- Closes the sloping back of a robot's connector box and carries its electrical connectors; plugs are locked and pulled by hand.
- Datum: plate centre seen from outside, x right, y up, mm.
- Box: opening 164×116 with a flat rubber gasket; M5 threads at (±90,±40) and (−17.5,±66). Room on the box: 210×165.
- Power connector: centre (−55,0), body 34×111 through the plate, M4 screws 32×130 apart.
- Encoder connector: centre (20,−15), body 34×84, M4 screws 32×103 apart.
- Inside: earth bar on M4 at (−28,47) and (14,47); earth lug on M5 at (75,−46); circuit board on four Ø4.2 spacers, 29×66 apart round (61,14).
- IP54, outdoors at times. 400 a year.

Everything lies in one plane, so a flat laser-cut plate does the job without a bend. S235 steel 5 mm thick gives the M4 connector screws 1.25 diameters of thread and the M5 earth screw one diameter, with no nuts to hold inside the box.

The outline is 196 × 148 mm. That leaves a 16 mm land round the opening, and all six fixing holes run down its middle, so the gasket has 8 mm on each side of their centres. Corners are rounded at 8 mm.

The connector cut-outs are 35 × 113 and 35 × 86 mm, 1 to 2 mm larger than the bodies. The screws set their place. Threads and spacer seats are finished in a drilling jig after cutting. Seven of these holes lead straight into the box with no gasket over them: two for the earth bar, one for the earth lug and four for the spacers. To keep splashed water out, the spacers are pressed in tight, and the screws of earth bar, earth lug and circuit board are set with threadlocker. Paint protects the plate; the metal under the earth lug stays bare.

The part in build123d (millimetres):

```python
"""Connector plate."""

from typing import NamedTuple
from build123d import *

PITCH = {3: 0.5, 4: 0.7, 5: 0.8, 6: 1, 8: 1.25, 10: 1.5, 12: 1.75}
TAP_DRILL = {3: 2.5, 4: 3.3, 5: 4.2, 6: 5, 8: 6.8, 10: 8.5, 12: 10.2}
CLEARANCE = {3: 3.4, 4: 4.5, 5: 5.5, 6: 6.6, 8: 9, 10: 11, 12: 13.5, 16: 18}


def spot(axis, u, v, w):
    """A point at w along the axis; u, v are y, z across "x", x, z across "y", and x, y across "z"."""
    return Vector(*{"x": (w, u, v), "y": (u, w, v), "z": (u, v, w)}[axis])


def grid(us, vs):
    return tuple((u, v) for u in us for v in vs)


class Screws(NamedTuple):
    """Like screws along one axis: the heads bear at seat, and the tapped holes begin at joint."""
    axis: str
    places: tuple
    size: int
    length: float
    seat: float
    joint: float
    kind: str = "ISO4762"

    way = property(lambda s: 1 if s.joint > s.seat else -1)
    pitch = property(lambda s: 1 if s.kind == "plug" else PITCH[s.size])
    core = property(lambda s: s.size - 1 if s.kind == "plug" else TAP_DRILL[s.size])
    threaded = property(lambda s: s.seat + s.way * (s.length + 2 * s.pitch))
    drilled = property(lambda s: s.threaded + s.way * 2 * s.pitch)

    def shifted(self, by):
        """The same screws in a frame in which their origin lies at by."""
        u, v, w = (Vector(by).dot(spot(self.axis, *e)) for e in ((1, 0, 0), (0, 1, 0), (0, 0, 1)))
        return self._replace(places=tuple((a + u, b + v) for a, b in self.places), seat=self.seat + w, joint=self.joint + w)


GASKET_SQUEEZED = 1.6
PANEL_SIZE = (196, 148, 5)
PANEL_SCREWS = Screws("z", (*grid((-90, 90), (-40, 40)), (-17.5, -66), (-17.5, 66)), 5, 12, GASKET_SQUEEZED + PANEL_SIZE[2], 0, "ISO7380")
SOCKETS = {"power": ((-55, 0), 130), "encoder": ((20, -15), 103)}  # place and hole spacing of a size 24B and a size 16B housing, so that neither takes the other's plug
SOCKET_CUT = 35
SOCKET_ACROSS = 32
SOCKET_FLANGE = 4
SOCKET_SEAT = PANEL_SIZE[2] + 1.2
SOCKET_SCREWS = Screws("z", tuple(p for (x, y), span in SOCKETS.values() for p in grid((x - SOCKET_ACROSS / 2, x + SOCKET_ACROSS / 2), (y - span / 2, y + span / 2))), 4, 10, SOCKET_SEAT + SOCKET_FLANGE, PANEL_SIZE[2])
EARTH_BAR = (52, 16, 8)
EARTH_BAR_AT = (-7, 47)
EARTH_BAR_SCREWS = Screws("z", ((EARTH_BAR_AT[0] - 21, EARTH_BAR_AT[1]), (EARTH_BAR_AT[0] + 21, EARTH_BAR_AT[1])), 4, 12, -EARTH_BAR[2], 0)
BOARD_AT = (61, 14)
BOARD_HOLES = grid((-14.5, 14.5), (-33, 33))
SPACER_D = 4.2
BOARD_POSTS = tuple((BOARD_AT[0] + u, BOARD_AT[1] + v) for u, v in BOARD_HOLES)
EARTH_SCREW = Screws("z", ((0, 0),), 5, 6, -1, 0)  # under each earth lug the metal is left bare
PANEL_EARTH = (75, -46, 0)

with BuildPart() as plate:
    with BuildSketch():
        RectangleRounded(*PANEL_SIZE[:2], 8)
        for place, span in SOCKETS.values():
            with Locations(place):
                RectangleRounded(SOCKET_CUT, span - 17, 3, mode=Mode.SUBTRACT)
        for places, d in ((PANEL_SCREWS.places, CLEARANCE[PANEL_SCREWS.size]), *((s.places, s.size) for s in (SOCKET_SCREWS, EARTH_BAR_SCREWS, EARTH_SCREW.shifted(PANEL_EARTH))), (BOARD_POSTS, SPACER_D)):
            with Locations(*places):
                Circle(d / 2, mode=Mode.SUBTRACT)
    extrude(amount=PANEL_SIZE[2])

result = plate.part
```
